- Inside a dry camera housing, a shaft turns 50° between off and on. This piece must work a switch and hold both positions.
- Datum: the shaft's axis and inner end face. Depth counts onward from that face; angles run from up (0°) toward the rear (90°).
- Shaft: 5.95 mm, with a flat 2.2 mm from the axis over its last 2.7 mm and an M2.5 thread in the end. The flat faces 0° when off and 50° when on.
- Switch: a 3 mm plunger at 90°, 9 mm from the axis, with its free tip at depth 2.4. It makes after 0.6 mm and bottoms at 2.5. It must be free when off and pressed when on.
- Leaf spring: a 6 mm wide nose of 3 mm radius at 270°, 9 mm from the axis. Unloaded, it reaches depth 0.4; stiffness is about 4 N/mm. Its strip lies at depth 4.9.
- Room: 22 mm radius.
- Quantity: 1,500 a year.

One disc can do both jobs if switch and spring run on the same 9 mm track at opposite sides. It is moulded in acetal, which slides on steel and plastic without grease.

The disc is 23 mm across and 2 mm thick, with its working face at depth 2. When off, the plunger stands 0.4 mm clear. A 2 mm bump then presses it 1.6 mm: past the 0.6 mm where it makes, and 0.9 mm short of its end. The bump's leading ramp is 4.2 mm long, about 25°, so the plunger is lifted rather than pushed sideways.

Two notches, 50° apart and 1 mm deep, have the spring nose's own 3 mm radius. In a notch the spring is bent 0.6 mm, about 2.4 N; between them it is bent 1.6 mm, about 6.4 N. That difference holds the position. Under each notch 1 mm of disc remains.

A 9.6 mm hub carries the D-shaped socket over the full 2.7 mm of the flat, and a 2.7 mm hole takes the screw.

The part in CadQuery (millimetres):

```python
"""Power cam. Drawn switched off: the switch stands at 90 degrees and the leaf spring at 270.

The shaft's inner end face is at z = -20.5, and depth runs from there toward -z. 0 degrees is +x, 90 is +y.
"""

import cadquery as cq

SHAFT_D = 6
SHAFT_ENDS = (-20.5, 11)
SHAFT_SHOULDERS = (-17.8, 5.7)
SHAFT_FLAT = 2.2
POWER_ANGLE = 50
CAM_R = 11.5
CAM_TRACK = 9
CAM_RISE = 2
CAM_FACE = -22.5
NOTCH_DEPTH = 1
LEAF_T = 0.6
LEAF_W = 6
LEAF_R = 2.4


def prism(plane, corners, half):
    """A polygon extruded to both sides of a plane."""
    return cq.Workplane(plane).polyline(corners).close().extrude(half, both=True)


def d_socket(z, depth):
    plane = cq.Workplane("XY", origin=(0, 0, z))
    flat = plane.center(SHAFT_FLAT + 2.03, 0).rect(4, SHAFT_D).extrude(depth)
    return plane.circle(SHAFT_D / 2 + 0.03).extrude(depth).cut(flat)


floor, rim = SHAFT_ENDS[0], SHAFT_SHOULDERS[0]
ramp = (
    prism("YZ", [(-2.5, 0), (-2.3, -CAM_RISE), (0.8, -CAM_RISE), (5, 0)], 2.5)
    .translate((CAM_TRACK + 0.5, 0, CAM_FACE))
    .rotate((0, 0, 0), (0, 0, 1), 90 - POWER_ANGLE)
    .intersect(cq.Workplane("XY").circle(CAM_R).extrude(25, both=True))
)
hub = cq.Workplane("XY", origin=(0, 0, floor)).circle(4.8).extrude(rim - floor, taper=1)
part = (
    cq.Workplane("XY", origin=(0, 0, CAM_FACE))
    .circle(CAM_R)
    .circle(1.35)
    .extrude(floor - CAM_FACE)
    .union(ramp)
    .union(hub.cut(d_socket(floor, rim - floor)))
)

notch = (
    cq.Workplane("YZ", origin=(CAM_TRACK, 0, CAM_FACE + NOTCH_DEPTH - LEAF_R - LEAF_T))
    .circle(LEAF_R + LEAF_T)
    .extrude((LEAF_W + 1) / 2, both=True)
)
for a in (270, 270 - POWER_ANGLE):
    part = part.cut(notch.rotate((0, 0, 0), (0, 0, 1), a))

result = part
```
